A robot's face is a dark window on the flat front of its head, and the joint between them needs a frame. Positions count from the centre of the face.

- The flat front is 172 wide and 120 high, a superellipse with an exponent of about 3.2. It is widest 4 mm above the middle.
- The window lies on it, 160 wide and 107 high, exponent 3.3. It rises from its edge and bulges 14 mm in the middle.
- A camera housing, 40 x 22 with 7 mm corners, stands on the flat, centred 45 mm above the middle, so it breaks through the window's upper edge.
- The frame hides the window's edge and closes round the camera housing.
- It carries no load but a knock or a hand, indoors.
- 100 a year.

Nothing pulls on this frame, so it can be light and bonded to the flat. I sinter it in PA12 and paint it before it goes on, which saves masking the window.

Its outline starts 6 mm outside the window, 172 x 119, so it ends close to the edge of the flat front. As the flat is widest above the middle, the frame stands over its edge by up to 1.1 mm at the lower corners, and stays about 0.5 mm inside it at the upper ones. It draws in over a height of 4.8 mm to 2.4 mm outside the window, and that gives a rounded shoulder with no sharp outer edge but the rear one. At the lower corners that one stands free of the head, where a hand can reach it, so I round it there with abrasive paper before painting. The opening is 0.3 mm larger than the window all round, room for a painted edge and some glue.

The camera housing gets a notch with 0.2 mm of play. It reaches higher than the window, so only a bridge 3.3 mm high at its foot is left above it, and the foremost part of the frame is cut through there. That is the weak spot until the frame is bonded down.

The model, in CadQuery:

```python
"""Face bezel. The centre of the face lies at x = 0, y = -62, z = 37; the front is -y, and z points up."""

import math
from itertools import accumulate
import cadquery as cq

LEAD = 0.3
HEAD_MID = 37
FACE_Y = -62
FACE_SIZE = (80, 53.5)
FACE_FULL = 3.3
POD = (40, 22)
POD_Z = 82


def section(y, half, high, full, mid):
    """A superellipse at depth y: half wide at z = mid, reaching high above and below it."""
    edges = []
    for way in (1, -1):
        turns = [k * math.pi / 400 for k in range(401)]
        fine = [
            cq.Vector(
                -way * half * math.copysign(abs(math.cos(t)) ** (2 / full), math.cos(t)),
                y,
                mid + way * high * (math.sin(t) ** (2 / full) if 0 < k < 400 else 0),
            )
            for k, t in enumerate(turns)
        ]
        run = [0, *accumulate((b - a).Length for a, b in zip(fine, fine[1:]))]
        points = [fine[0]]
        for k in range(1, 12):
            s = run[-1] * k / 12
            i = next(i for i, r in enumerate(run) if r > s) - 1
            points.append(fine[i] + (fine[i + 1] - fine[i]) * ((s - run[i]) / (run[i + 1] - run[i])))
        ways = [cq.Vector(0, 0, sign * way * run[-1] / 12) for sign in (1, -1)]
        edges.append(
            cq.Edge.makeSpline([*points, fine[-1]], tangents=ways, parameters=list(range(13)), scale=False)
        )
    return cq.Wire.assembleEdges(edges)


def face_outline(grow, y):
    return section(y, FACE_SIZE[0] + grow, FACE_SIZE[1] + grow, FACE_FULL, HEAD_MID)


def face_prism(grow, y0, y1):
    return cq.Workplane(obj=cq.Solid.extrudeLinear(face_outline(grow, y0), [], cq.Vector(0, y1 - y0, 0)))


def pod_prism(grow, y0, y1):
    return (
        cq.Workplane("XY", origin=(0, (y0 + y1) / 2, POD_Z))
        .box(POD[0] + 2 * grow, y1 - y0, POD[1] + 2 * grow)
        .edges("|Y")
        .fillet(7 + grow)
    )


rings = [face_outline(grow, FACE_Y - rise) for grow, rise in ((6, 0), (5.4, 2), (4.2, 3.8), (2.4, 4.8))]

result = (
    cq.Workplane(obj=cq.Solid.makeLoft(rings))
    .cut(face_prism(LEAD, FACE_Y - 6, FACE_Y + 1))
    .cut(pod_prism(0.2, FACE_Y - 6, FACE_Y + 1))
)
```
